This is the left cockpit side of a toy racer's swinging body, 30,000 a year, and it also anchors the spring unit that snaps the body over with up to 8.4 N. With a 4.9 mm pin hole as datum, x rearward and y up in mm, it meets a sloping beam on its inner face by that hole and by a cross-shaped stub, 4.8 mm across, at (−24.5, −20.6); a 4.9 mm hole at (8, −24) takes a pin through beams on both faces, and the spring's pin ends in a 4.0 mm snap at (16, −24). Its mounting layer is 7.8 mm thick, a beam lies below y = −36.3, another covers the outer face round the last two holes, and the spring unit passes 8.2 mm outside that layer.

The panel has to look like bodywork and work as a bracket, so I mould both as one ABS piece. Rails 7.8 mm deep carry the holes, and a 1.3 mm skin hangs over them. It rolls off the top rail and bellies out by 7.6 mm, inside the 8.2 mm that the spring unit leaves.

Toward the rear the skin stops short, because a beam lies on the outer face there. The bare rail continues to the spring's hole, which is 4.1 mm for the thin snap end. The cross stub gets a socket in a lower rail under the skin.

Pockets from both faces thin the rear upright, and rib roots have 0.7 mm radii where they meet the skin. The mould parts at half the rails' thickness. The panel's outline leans by 4°, since steel shuts on steel along it.

The part in build123d (millimetres):

```python
"""Left panel. The datum hole lies at (-48, 8); z = 0 is the outer face of the rails, and z points outward."""

import math
from functools import cache
from itertools import pairwise
from build123d import *

GRID = 8
BEAM_W = 7.4
BEAM_T = 7.8
HOLE_D, RECESS_D, RECESS_H = 4.9, 6.2, 0.8
CROSS = (4.76, 1.8)
SHOULDER = 0.8  # by which the split end of a shoulder pin, and its hole, are thinner than usual
GRIP = 2.9  # the length of a cross hole, from the parting face or from its floor, that has no draft
DRAFT = 1
POCKET_DRAFT = 3
SHUT_DRAFT = 4
SLOPE = math.tan(math.radians(DRAFT))
TOGGLE_HEAD = (-4, -2)
SLOPE_AT, SLOPE_ANGLE = (-6, 1), 40
SKIN = 1.3
ROOT_R = 0.7
CORNER_R = 1.2
LOW = (Align.CENTER, Align.CENTER, Align.MIN)


def step(start, angle, length):
    """The point that lies a length away from start, at that angle."""
    return start[0] + length * math.cos(math.radians(angle)), start[1] + length * math.sin(math.radians(angle))


def bearing(start, end):
    return math.degrees(math.atan2(end[1] - start[1], end[0] - start[0]))


def mm(spot):
    return GRID * spot[0], GRID * spot[1]


SLOPE_FOOT = step(SLOPE_AT, SLOPE_ANGLE, -4)


@cache
def cross(size):
    """The section of a cross axle, or of its hole."""
    diameter, arm = size
    with BuildSketch() as section:
        Rectangle(diameter, arm)
        Rectangle(arm, diameter)
        Circle(diameter / 2, mode=Mode.INTERSECT)
    return section.sketch


@cache
def cross_bar(size, length):
    with BuildPart() as bar:
        extrude(cross(size), length / 2, both=True)
    return bar.part


@cache
def cross_mouth(length):
    """The part of a cross hole that widens by its draft, from z = 0 down."""
    with BuildPart() as mouth:
        for depth in (0, length):
            with BuildSketch(Plane.XY.offset(-depth)):
                add(cross(tuple(size + 2 * depth * SLOPE for size in CROSS)))
        loft(ruled=True)
    return mouth.part


@cache
def cross_socket(depth):
    """A blind cross hole from z = 0 up, formed by one half."""
    with BuildPart() as socket:
        with Locations((0, 0, depth - GRIP / 2)):
            add(cross_bar(CROSS, GRIP))
        with Locations((0, 0, depth - GRIP)):
            add(cross_mouth(depth - GRIP + 1))
    return socket.part


def turned_part(profile):
    """A round solid about z from a profile of (radius, z). A third number is the radius with which that corner is rounded."""
    with BuildPart() as solid:
        with BuildSketch(Plane.XZ) as section:
            Polygon(*(corner[:2] for corner in profile), align=None)
            for r, z, blend in (corner for corner in profile if corner[2:]):
                fillet(section.vertices().sort_by_distance((r, z, 0))[0], blend)
        revolve(axis=Axis.Z)
    return solid.part


@cache
def pin_hole(thick, flare=0, less=0):
    """A pin hole along z, with the recess for a collar or lip in both faces. A flare gives its bore draft; less makes it narrower."""
    bore, recess = (HOLE_D - less) / 2, (RECESS_D - less) / 2
    half = [(0, thick / 2 + 1), (recess + 0.06, thick / 2 + 1), (recess, thick / 2 - RECESS_H), (bore + flare, thick / 2 - RECESS_H)]
    return turned_part([(r, -z) for r, z in half] + [(bore, 0)] * (flare > 0) + half[::-1])


def strip(*paths, width=BEAM_W):
    with BuildSketch() as outline:
        for a, b in (leg for path in paths for leg in pairwise(path)):
            with Locations(((a[0] + b[0]) * GRID / 2, (a[1] + b[1]) * GRID / 2)):
                SlotCenterToCenter(GRID * math.dist(a, b), width, rotation=bearing(a, b))
    return outline.sketch


def skin_section(curve, wall=0):
    """All that lies behind a skin. Its curve is a start (y, z), the angle at which it falls there, and tangent arcs of (radius, angle at the end).

    A wall moves the curve inward.
    """
    start, angle, arcs = curve
    here = start = step(start, 180 + angle, wall)
    far = -8 * GRID
    with BuildSketch() as section:
        with BuildLine():
            for radius, end in arcs:
                centre = step(here, 180 + angle, radius - wall)
                CenterArc(centre, radius - wall, angle, end - angle)
                here, angle = step(centre, end, radius - wall), end
            Polyline(here, (far, here[1]), (far, far), (start[0], far), start)
        make_face()
    return section.sketch


def under_skin(curve, wall=0):
    """That section, drawn out along x."""
    with BuildPart() as solid:
        with BuildSketch(Plane.YZ):
            add(skin_section(curve, wall))
        extrude(amount=15 * GRID, both=True)
    return solid.part


PANEL_OUTLINE = [(-91, -28), (-44.3, -28), (-44.3, -11.5), (-35.2, -11.5), (-35.2, 13), (-48, 13), (-51, 9.6), (-66.8, 7.8)]
PANEL_CURVE = (11.6, -4), 4, [(5.5, 55), (28, 78), (140, 89.5)]  # it rolls off the top rail, and bellies out to the base beam
PANEL_RAIL = [SLOPE_AT, (-4, 1), TOGGLE_HEAD, (-5, -2)]
PANEL_BRACE = [step(SLOPE_FOOT, 53, -1.8), SLOPE_FOOT, step(SLOPE_FOOT, 0, 3)]  # a bent rail that carries the foot of the sloping beam
PANEL_BOSS, PANEL_WALL, PANEL_POCKET, PANEL_DIMPLE = (-6, -0.7), (-37.2, -34), (4.8, 6), 4.4


def panel_outside():
    with BuildPart() as outside:
        with BuildSketch(Plane.XY.offset(-BEAM_T / 2)):
            Polygon(*PANEL_OUTLINE, align=None)
        extrude(amount=2 * GRID, taper=SHUT_DRAFT)
        add(under_skin(PANEL_CURVE), mode=Mode.INTERSECT)
        with Locations(mm(PANEL_RAIL[0])):  # a dimple round the pin, and a scoop round the rear hole
            Cone(BEAM_W / 2 - 0.3, PANEL_DIMPLE + 1, BEAM_T / 2, align=LOW, mode=Mode.SUBTRACT)
        with Locations(mm(PANEL_RAIL[1])):
            Cone(PANEL_DIMPLE, PANEL_DIMPLE + 2, GRID, align=LOW, mode=Mode.SUBTRACT)
    return outside.part


def panel_ribs():
    """The rails, the boss and the rear wall, as they hang from the skin. Their blind holes reach up to it."""
    foot, bend, end = PANEL_BRACE
    width = BEAM_W + 2 * (GRID + BEAM_T / 2) * SLOPE
    blind = [mm(spot) for spot in (foot, step(bend, bearing(bend, foot), 0.9), step(bend, 0, 1), step(bend, 0, 2), PANEL_BOSS)]
    with BuildPart() as ribs:
        with BuildSketch(Plane.XY.offset(GRID)):
            add(strip(PANEL_RAIL, PANEL_BRACE, (PANEL_BOSS, end), width=width))
            with Locations((sum(PANEL_WALL) / 2, -GRID / 4)):
                Rectangle(PANEL_WALL[1] - PANEL_WALL[0], 3 * GRID)
            offset(amount=CORNER_R)  # out and back, which rounds the inside corners
            offset(amount=-CORNER_R)
        extrude(amount=-GRID - BEAM_T, taper=DRAFT)
        with Locations(*[(x, y, -BEAM_T) for x, y in blind]):
            Cone(HOLE_D / 2, HOLE_D / 2 - 0.2, 2 * GRID, align=LOW, mode=Mode.SUBTRACT)
            Cylinder(RECESS_D / 2, RECESS_H, align=LOW, mode=Mode.SUBTRACT)
        with Locations((*mm(bend), -BEAM_T), (*mm(end), -BEAM_T)):
            add(cross_socket(GRID), mode=Mode.SUBTRACT)
            Cone(1.45, 1.2, 2 * GRID, align=LOW, mode=Mode.SUBTRACT)
    return ribs.part


def panel_room(rib):
    """The room under the skin, beside a rib whose root is rounded."""
    with BuildPart() as room:
        add(under_skin(PANEL_CURVE, SKIN))
        add(rib, mode=Mode.SUBTRACT)
        fillet([edge for edge in room.edges(Select.NEW) if edge.bounding_box().min.Z > 1], ROOT_R)
    return room.part


ribs, (front, corner, toggle, end) = panel_ribs(), PANEL_RAIL
rail, brace = ribs.solids()
with BuildPart() as room:
    add(panel_room(rail))
    add(panel_room(brace), mode=Mode.INTERSECT)
    with Locations((*mm(front), -SKIN)):  # the wall behind the dimple
        Cone(BEAM_W / 2 - 0.2, PANEL_DIMPLE + 3.4, 6, align=LOW, mode=Mode.SUBTRACT)
with BuildPart() as hollows:
    with BuildSketch():
        with Locations(*[mm(step(corner, -90, k)) for k in (1, 2)]):
            RectangleRounded(*PANEL_POCKET, CORNER_R)
    extrude(amount=(SKIN - BEAM_T) / 2, taper=POCKET_DRAFT)
    fillet(hollows.edges().group_by(Axis.Z)[0], ROOT_R)
    mirror(about=Plane.XY.offset(-BEAM_T / 2))
with BuildPart() as panel:
    add(panel_outside())
    add(room.part, mode=Mode.SUBTRACT)
    add(split(ribs, Plane.XY.offset(-BEAM_T / 2), Keep.BOTTOM, mode=Mode.PRIVATE))
    with BuildSketch(Plane.XY.offset(-BEAM_T / 2)):  # the outer half of the rails that lie beside the skin
        add(strip([corner, toggle, end], width=BEAM_W - 0.1))
        with Locations(mm(front)):
            Circle(BEAM_W / 2 - 0.05)
    extrude(amount=BEAM_T / 2, taper=DRAFT)
    with Locations(*[(*mm(spot), -BEAM_T / 2) for spot in (front, corner, end)]):
        add(pin_hole(BEAM_T), mode=Mode.SUBTRACT)
    with Locations((*mm(toggle), -BEAM_T / 2)):
        add(pin_hole(BEAM_T, less=SHOULDER), mode=Mode.SUBTRACT)
    with Locations((*mm(step(front, 0, 1)), -BEAM_T)):  # cores the top rail
        Cone(HOLE_D / 2, HOLE_D / 2 - 0.1, 5, align=LOW, mode=Mode.SUBTRACT)
    add(hollows.part, mode=Mode.SUBTRACT)  # and these the upright, from both faces

result = panel.part
```
